The dome camera of a survey boat stands on this housing, which is bolted to a hatch lid and holds the pan drive. Build 150 a year.

Heights are from the lid's flat top, positions from the pan axis.
- Four M3 screws on a 70 mm square come up through the lid and clamp this part under a cover.
- The cover is 126 mm across at its foot. An O-ring 117 x 2 mm in it seals on this part's top face at 22 mm. Its lip, 116.4 mm across, reaches 3 mm down inside.
- Pan motor: 20 mm diameter and 20 mm long, shaft up, front face at 22 mm, two M2 screws 15 mm apart.
- Pan bearing 15 x 24 x 5 mm, lower face at 27.5 mm.
- The lead enters through a 10 mm hole at 36 mm aft. A 24 x 46 mm board lies flat, centred 38 mm ahead of the axis.
- Watertight against the lid, in waves and sun.

Motor, bearing, two seals and four screws all meet in this one piece, with a hollow column inside a cup. Printed PA12 makes that without a mould or cores, which fits 150 a year. It is smoothed and painted.

The cup is 122 mm across with a 3 mm floor. Its 2.5 mm wall gives the cover's O-ring a land. Under the floor, a groove 1.6 mm deep takes an O-ring 110 x 2 mm and squeezes it by a fifth. It runs just outside the screws' bosses, which carry the clamp load straight up to the cover.

The column is 30 mm across. The motor hangs from below under a 2.5 mm web, and the bearing sits above it in a 24.4 mm seat, which is kept free of paint. The print scatters by about 0.3 mm either way, so a seat with only 0.16 mm of play could come out at 23.86 mm, and the bearing wouldn't enter. This one comes out at 24.1 to 24.7 mm, and adhesive fills the gap of at most 0.35 mm a side. A window in the column's side lets the motor's wires out toward the board.

The model, in CadQuery:

```python
"""Camera base."""

import cadquery as cq

CAMERA_D = 122
CAMERA_BASE_H = 22
CAMERA_FLOOR = 3
CAMERA_SCREWS = 70
CAMERA_LEAD_X = 36
CAMERA_SEALS, CORD = (110, 117), 2  # the O-rings' bores and cord
PAN_BEARING_Z = 27.5
PAN_SEAT_D = 24.4  # more play round the 24 mm bearing than the print scatters; free of paint, and filled with adhesive


def section(*points):
    """A half section through corners (r, z), revolved about z."""
    return cq.Workplane("XZ").polyline(points).close().revolve(360, (0, 0, 0), (0, 1, 0))


def cord_groove(bore, z, cord=CORD):
    """A face groove, above z, that squeezes an O-ring by a fifth."""
    inner, outer, top = bore / 2 - 0.15 * cord, bore / 2 + 1.15 * cord, z + 0.8 * cord
    return section((inner, z), (outer, z), (outer, top), (inner, top))


r = CAMERA_D / 2
base = section(
    (11, 0), (r, 0), (r, CAMERA_BASE_H), (r - 2.5, CAMERA_BASE_H), (r - 2.5, CAMERA_FLOOR), (15, CAMERA_FLOOR),
    (15, PAN_BEARING_Z + 5), (PAN_SEAT_D / 2, PAN_BEARING_Z + 5), (PAN_SEAT_D / 2, PAN_BEARING_Z), (10.5, PAN_BEARING_Z),
    (10.5, 24.5), (3.5, 24.5), (3.5, 22), (11, 22),
).cut(cord_groove(CAMERA_SEALS[0], 0))

base = (
    base.copyWorkplane(cq.Workplane("XY"))
    .rarray(CAMERA_SCREWS, CAMERA_SCREWS, 2, 2).circle(4.5).extrude(CAMERA_BASE_H)
    .copyWorkplane(cq.Workplane("XY"))
    .rarray(CAMERA_SCREWS, CAMERA_SCREWS, 2, 2).circle(1.75).cutBlind(CAMERA_BASE_H)
    .copyWorkplane(cq.Workplane("XY"))
    .rarray(1, 15, 1, 2).circle(1.2).cutBlind(PAN_BEARING_Z)
    .copyWorkplane(cq.Workplane("XY"))
    .pushPoints([(CAMERA_LEAD_X, 0)]).circle(5).cutBlind(CAMERA_BASE_H)
    .cut(cq.Workplane("XY").box(8, 8, 10).translate((-13, 0, 10)))
)

result = base
```
